A small gear pinion runs in two matched angular-contact bearings, 12 x 28 x 8, set apart in a plain bore of 28. On the shaft, a sleeve 16 across and 44 long keeps the inner rings apart. Your part does the same for the outer rings, and the two together decide the preload: a difference of a few micrometres in length is felt. A threaded ring clamps the stack with up to about 3,000 N. The sleeve on the shaft turns at up to 4,000 rpm inside your part, in grease or oil, and the outer rings' faces begin at a diameter of about 17. The stack must slide out for service. 180 a year.

What matters here is length, so the part is a plain tube whose ends can be ground. I turn it from C45 bar, 44 long, and grind it in one setting with the shaft sleeve it will work with. The two then stay together as a pair, and the bearings get the preload they were matched for.

The outside is 27.8, which leaves 0.1 a side in the bore: it slides out easily, and the bearings alone do the centring. The bore is 24. That presses on the outer rings only, and passes the turning sleeve by 4 all round.

Chamfers of 0.3 keep burrs off the end faces. Each face still has about 106 mm², so 3,000 N gives 28 MPa, which soft C45 carries without setting.

The model, in CadQuery:

```python
"""Outer spacer."""

import cadquery as cq

PINION_BEARING_OD = 28
SPACER_L = 44

bore_d = 24
od = PINION_BEARING_OD - 0.2

result = (
    cq.Workplane("XY")
    .circle(od / 2)
    .circle(bore_d / 2)
    .extrude(SPACER_L)
    .faces("|Z")
    .edges()
    .chamfer(0.3)
)
```
